Two removable panels meet edge to edge on an air shower's inner wall, and behind that joint each needs a flat seat 28 mm high for its 10 mm wide foam tape, 16 mm behind the wall's face and flush with side posts whose seats end at y ±362. From the joint line, the lower panel's middle screw needs an M5 standoff in a Ø7.1 hole at y 0, 17 mm down, and pulls with about 50 N; the upper panel, up to 5 kg, stands at y ±330 on this part's top edge when unscrewed, and hangs on two 1.5 mm safety ropes anchored at y ±260, 10 mm behind the seat's front. A sheet edge 20 mm high rises from the joint line directly behind the seat and is welded to it, as is a second sheet that lies flat behind the seat from 4 to 25 mm below the joint; 400 a year.

One strip can serve both panels, so I use an L section. Its upright face is 56 mm high, 28 mm for each panel. The bend rounds off the top 2.4 mm, so the upper seat is flat for 25.6 mm, not 28 mm; the tape lies along the joint and needs only 10 mm. It is 723 mm long, as 724 mm, exactly the gap between the posts, would leave no play for errors in cutting and bending; the tape bridges the 0.5 mm gap at each end.

At the top the sheet turns back by 20 mm. This flange stiffens the strip and gives the loose upper panel a ledge to stand on, where a bare 1.2 mm edge would be easy to miss. Its underside is 26.8 mm above the joint, clear of the 20 mm sheet edge behind.

The ropes pass through Ø4 holes in the flange, 10 mm back. A swaged stop can't pull through, so they need no other fitting. The single Ø7.1 hole takes the pressed standoff. This goes in from behind, flush with the sheet, before the lower sheet is welded over the hole's back.

It is 1.2 mm DC01, laser cut with one bend and powder coated after welding.

CAD program (CadQuery, mm):

```python
"""Cross rail."""

import cadquery as cq

T = 1.2
STANDOFF_HOLE = {3: 4.2, 5: 7.1}
OPENING_Y = 390
REBATE_W = 28
REBATE_Y = OPENING_Y - REBATE_W
END_PLAY = 0.5  # between each end and the post's seat
SCREW_INSET = 17
KEEPER_Y = 330
LANYARD_HOLE = 4
LANYARD_SPAN = 70
PLENUM_FLANGE = 20


def holes(plane, places, d, reach):
    """Round holes through whatever lies within reach of the plane."""
    return plane.pushPoints(places).circle(d / 2).extrude(reach, both=True)


rail = (
    cq.Workplane("XZ")
    .moveTo(PLENUM_FLANGE, REBATE_W)
    .lineTo(2 * T, REBATE_W)
    .tangentArcPoint((-2 * T, -2 * T))
    .lineTo(0, -REBATE_W)
    .lineTo(T, -REBATE_W)
    .lineTo(T, REBATE_W - 2 * T)
    .tangentArcPoint((T, T))
    .lineTo(PLENUM_FLANGE, REBATE_W - T)
    .close()
    .extrude(REBATE_Y - END_PLAY, both=True)
    .cut(holes(cq.Workplane("YZ"), [(0, -SCREW_INSET)], STANDOFF_HOLE[5], T))
    .cut(
        holes(
            cq.Workplane("XY").workplane(offset=REBATE_W),
            [(PLENUM_FLANGE / 2, s * (KEEPER_Y - LANYARD_SPAN)) for s in (-1, 1)],
            LANYARD_HOLE,
            T,
        )
    )
)

result = rail
```
